Inside the tower, a driven carriage has to carry the probe's mounting block, which sits higher up and reaches in through a slot. The link between them also has to end the upward stroke by meeting a stop pin.

Datum: the lower of the carriage's two M3 screws; x right from the carriage's mating face, y rear from the mounting block's rear face, z up. The carriage lies to the right, with M3 screws at y 5, z 0 and 14.5. The mounting block has M3 screws at x -4, z 57.5 and 78.5. At the top of the stroke the underside of the pin, 7 mm across and centred at y 6.7, is at z 131.5. The tower leaves x down to -11.5 and y up to 10.7.

The probe is 23 mm ahead of the link's middle and can push with 65 N. 400 a year.

A straight 10 mm square bar does all of it, so the part is 6061-T6 bar, sawn to 136 mm, drilled and tapped. It fills the room between the tower's corner and the drive behind it.

The upper end is the stop face. It lies at z 131.5 and meets the pin's underside across the bar's full 10 mm. The lower end reaches 4.5 mm below the first carriage screw.

The carriage's two M3 threads run across the bar, the mounting block's from front to back, all right through. Two more threads in the front face, at z 101.5 and 126.5, stay free.

The probe's offset bends the bar with 65 N × 23 mm = 1.5 N m. At a front thread 7 mm of the width is left, which gives about 13 MPa, so aluminium is ample and keeps the moving mass low. It is tumbled and anodised.

The model, in CadQuery:

```python
"""Z bar. Runs behind the slot, up to the stop pin.

Drawn from the tower's lower front left corner, with the brief's directions; the brief's datum is at x 19, y 3.3, z 204.5 here.
"""

import cadquery as cq

PROBE_X = 15
STOP_Z = (339.5, 210.5)
STOP_D = 7
Z_CARRIAGE_X = (19, 22.5, 31, 37)
Z_CARRIAGE_Y = (3.3, 14, 44)
Z_CARRIAGE_Z = (200, 232)
Z_BAR, Z_BAR_BOTTOM, Z_BAR_TOP, Z_BAR_SCREW_Z = 10, Z_CARRIAGE_Z[0], STOP_Z[0] - STOP_D / 2, (204.5, 219)
BLOCK_SCREW_Z = (262, 283)
Z_BAR_HOLE_Z = (306, 331)

right, front = Z_CARRIAGE_X[0], Z_CARRIAGE_Y[0]
bar = (
    cq.Workplane("XY", origin=(right - Z_BAR, front, Z_BAR_BOTTOM))
    .box(Z_BAR, Z_BAR, Z_BAR_TOP - Z_BAR_BOTTOM, centered=False)
    .copyWorkplane(cq.Workplane("YZ", origin=(right, 0, 0)))
    .pushPoints([(front + Z_BAR / 2, z) for z in Z_BAR_SCREW_Z])
    .hole(3)
    .copyWorkplane(cq.Workplane("XZ", origin=(0, front, 0)))
    .pushPoints([(PROBE_X, z) for z in BLOCK_SCREW_Z + Z_BAR_HOLE_Z])
    .hole(3)
)

result = bar
```
